A prosthetic finger hinges on a block that a clinic can slide out of the palm. Positions are from the hinge axis: back, palm side, up and down.

- The finger's two side plates stand 10.6 mm apart at the hinge and, with the finger straight, close in to 9.2 mm from 8 mm up. They turn about the axis on a 4 mm sleeve, which turns in the block.
- A 1.5 mm steel link pivots on a fixed 2 mm pin, 5.6 mm back and 5.3 mm up. It swings with the finger through 90 degrees and pulls with 270 N.
- The palm's deck is 5.5 mm down. Its T slot, open to the palm side, is 6 mm wide at the neck and 9 mm in the head, which runs from 7.7 to 12.2 mm down. Its closed end is round, centred 1.5 mm back.
- The slot's floor has a groove for a 3 mm locking ball, worked from the palm side.
- 44 N sideways acts on the fingertip, up to 78 mm up.
- 2,000 a year.

The sideways load sets the fit of the foot: 44 N about 86 mm above it is 3.8 N m. Across some 7 mm, between one lip and the opposite edge of the floor, that is about 540 N. I therefore make the foot a close T, with 0.1 mm of play across the head and 0.04 mm under it, so that it tilts very little before it bears.

The horn above is rounded at the back and awkward to mill from solid. At this volume I cast it in A356, with stock on the foot, and mill the foot in one set-up. The same foot then locates the block for drilling.

A 2 mm slot lets the link through. It leaves two cheeks of 3.3 mm, which hold the pressed pin, 8 mm long, at about 23 MPa. The hinge bosses are 10.3 mm wide, so the plates have 0.3 mm of play.

An M3 thread from the palm side takes a set screw. It wedges the ball down into the floor's groove and presses the foot up against the lips.

CAD program (FreeCAD, mm):

```python
"""Knuckle. The foot's head bears under the slide's lips; a side load tilts it by its play at most, and then rests on the slide's floor."""

import FreeCAD as App
import Part
from FreeCAD import Vector

SLEEVE_D = 4
PIN_D = 2
LEAD_IN = 0.3
RUN, PRESS = 0.03, 0.02  # play and interference of reamed holes
PIN_SEAT, STOCK = PIN_D - PRESS, 0.4  # STOCK: what the castings carry on machined faces
HORN_PIN = (5.6, 5.3)
KNUCKLE_W, HORN_FRONT, BOSS_W, BOSS_D, LINK_SLOT, LINK_SLOT_FLOOR = 8.6, -4.3, 10.3, 6.4, 2, -2.6
DECK = -5.5
DECK_FRONT = -6.5
T_NECK, T_HEAD, T_TOP, T_FLOOR, T_END = 6, 9, -7.7, -12.2, 1.5  # slide of the finger's foot
NECK_PLAY, HEAD_PLAY, FLOOR_PLAY, SOLE = 0.2, 0.1, 0.04, DECK + 0.3  # the foot is milled to the slide; the cast sole stands clear of the deck
LOCK_BALL_D, LOCK_GROOVE = 3, 0.5  # the set screw wedges the ball into a groove of its own radius in the slide's floor
LOCK_BALL = (2.4, T_FLOOR - LOCK_GROOVE + LOCK_BALL_D / 2)
LOCK_Z = LOCK_BALL[1] + 2.35


def block(x, y, z):
    (x0, x1), (y0, y1), (z0, z1) = x, y, z
    return Part.makeBox(x1 - x0, y1 - y0, z1 - z0, Vector(x0, y0, z0))


def spun(*profile, at, along):
    """A round body from its half section (radius, height)."""
    points = [Vector(r, 0, h) for r, h in profile]
    body = Part.Face(Part.makePolygon(points + points[:1])).revolve(Vector(0, 0, 0), Vector(0, 0, 1), 360)
    body.Placement = App.Placement(Vector(*at), App.Rotation(Vector(0, 0, 1), Vector(*along)))
    return body


COARSE = {1.6: 0.35, 2: 0.4, 2.5: 0.45, 3: 0.5, 4: 0.7, 6: 1}


def bore(at, along, d, depth):
    r = d / 2
    body = spun((0, 0), (r, 0), (r, depth), (0, depth + 0.6 * r), at=at, along=along)
    return body.rotated(Vector(*at), Vector(*along), -90)


def tapped(at, along, d, length, depth):
    r, wide = round(d - COARSE[d], 2) / 2, d / 2
    return spun((0, 0), (wide, 0), (wide, length), (r, length), (r, depth), (0, depth + 0.6 * r), at=at, along=along)


def reamed(at, along, d, depth, lead_in):
    """A reamed through hole."""
    wide, sink = d / 2, round(d + 2 * lead_in, 1) / 2
    return spun((0, 0), (sink, 0), (wide, sink - wide), (wide, depth), (0, depth), at=at, along=along)


def knuckle_holes():
    return [
        reamed((-BOSS_W / 2, 0, 0), (1, 0, 0), SLEEVE_D + RUN, BOSS_W + 1, LEAD_IN),
        reamed((-KNUCKLE_W / 2, *HORN_PIN), (1, 0, 0), PIN_SEAT, KNUCKLE_W + 1, 0.2),
        bore((0, LOCK_BALL[0], T_FLOOR), (0, 0, 1), LOCK_BALL_D + 0.1, 3),  # locking ball
        tapped((0, DECK_FRONT, LOCK_Z), (0, 1, 0), 3, 8.9, 9.7),
    ]


FOOT_NECK, FOOT_HEAD, FOOT_END = T_NECK - NECK_PLAY, T_HEAD - HEAD_PLAY, T_FLOOR + FLOOR_PLAY
machined = True

half, stock = KNUCKLE_W / 2, 0 if machined else STOCK

# the horn, with a round back
corners = [(HORN_FRONT, SOLE), (10.6, SOLE), (8, 9.4), (HORN_FRONT, 9.4), (HORN_FRONT, SOLE)]
horn = Part.Face(Part.makePolygon([Vector(-half, y, z) for y, z in corners])).extrude(Vector(KNUCKLE_W, 0, 0))
for y, radius in ((8, 4), (HORN_FRONT, 3.5)):
    horn = horn.makeFillet(radius, [e for e in horn.Edges if abs(e.CenterOfMass.y - y) < 0.01 and abs(e.CenterOfMass.z - 9.4) < 0.01])
horn = horn.makeFillet(1.6, [e for e in horn.Edges if abs(abs(e.CenterOfMass.x) - half) < 0.01 and e.CenterOfMass.y > 8.6 and e.CenterOfMass.z > SOLE + 1])
boss = Part.makeCylinder(BOSS_D / 2, BOSS_W, Vector(-BOSS_W / 2, 0, 0), Vector(1, 0, 0))
knuckle = horn.fuse(boss).removeSplitter()

# the T foot
for width, top, bottom in ((FOOT_NECK, SOLE, T_TOP), (FOOT_HEAD, T_TOP + stock, FOOT_END - stock)):
    r = width / 2 + stock
    sides = Part.makePolygon([
        Vector(-r, T_END, bottom),
        Vector(-r, DECK_FRONT, bottom),
        Vector(r, DECK_FRONT, bottom),
        Vector(r, T_END, bottom),
    ])
    end = Part.Arc(Vector(r, T_END, bottom), Vector(0, T_END + r, bottom), Vector(-r, T_END, bottom)).toShape()
    foot = Part.Face(Part.Wire(sides.Edges + [end])).extrude(Vector(0, 0, top - bottom))
    knuckle = knuckle.fuse(foot).removeSplitter()
knuckle = knuckle.cut(block((-half, half), (-10, HORN_FRONT), (DECK, 0))).removeSplitter()  # ahead of the horn the neck is flush with the deck

if machined:
    knuckle = knuckle.makeChamfer(LEAD_IN, [e for e in knuckle.Edges if e.CenterOfMass.z < FOOT_END + 0.01 and e.CenterOfMass.y > DECK_FRONT + 1])
    knuckle = knuckle.cut(block((-LINK_SLOT / 2, LINK_SLOT / 2), (-10, 15), (LINK_SLOT_FLOOR, 15)))
    for hole in knuckle_holes():
        knuckle = knuckle.cut(hole)

result = knuckle.removeSplitter()
Part.show(result)
```
